- Carries a boiler's pilot burner group and closes the slot through which the group reaches into the firebox.
- Datum: the pilot burner's axis, square to the boiler's front plate; left and right are as seen from the firebox.
- Front plate: slot 55 × 20 mm, centred on the axis; tapped M4 holes 35 mm to each side.
- Pilot burner: round, 13 mm across, with a 15 mm shoulder that rests on the firebox side.
- Thermocouple, 16 mm to the left: its 10.4 mm head must pass through from outside during assembly.
- Spark electrode, 16 mm to the right: a 6.5 mm ceramic passes through and needs at least 1.5 mm of air round it.
- The group weighs under 2 N. One face sees firebox heat.
- Make 20,000 a year.

A flat strip does both jobs. I make it of 1.5 mm stainless steel 430, which stands the heat without paint and can be furnace-brazed to the pilot burner.

At 84 × 23 mm it overlaps the slot by 1.5 mm above and below and by 14.5 mm at each end, where the screws sit. The screw holes are 4.5 mm, with 4.75 mm of metal to the ends.

The burner's hole is 13.1 mm: 0.05 mm a side for the braze, with the 15 mm shoulder as a stop. The thermocouple's hole is 13 mm, so its head passes with 1.3 mm all round. The electrode's is 10 mm, which leaves 1.75 mm of air round the ceramic.

The narrowest web, between burner and thermocouple, is 2.95 mm, nearly twice the thickness. All holes and the outline can therefore be cut in one press stroke.

The model, in FreeCAD:

```python
"""Pilot plate."""

import FreeCAD as App
import Part
from FreeCAD import Vector

CLEAR4 = 4.5
PLATE_R = 3
PILOT_PITCH = 16
PILOT_SCREWS = 70
PILOT_PLATE_L, PILOT_PLATE_W, PILOT_T = 84, 23, 1.5
PILOT_DS = (13, 15, 12, 10, 9)
PILOT_PLATE_HOLES = [(-PILOT_PITCH, 0, 13), (0, 0, PILOT_DS[0] + 0.1), (PILOT_PITCH, 0, 10), *[(s * PILOT_SCREWS / 2, 0, CLEAR4) for s in (-1, 1)]]
length = PILOT_PLATE_L
width = PILOT_PLATE_W
holes = PILOT_PLATE_HOLES

result = Part.makeBox(length, width, PILOT_T, Vector(-length / 2, -width / 2, 0))
corners = [e for e in result.Edges if e.BoundBox.ZLength > PILOT_T / 2]
result = result.makeFillet(PLATE_R, corners)
for x, y, d in holes:
    result = result.cut(Part.makeCylinder(d / 2, PILOT_T, Vector(x, y, 0)))

Part.show(result)
```
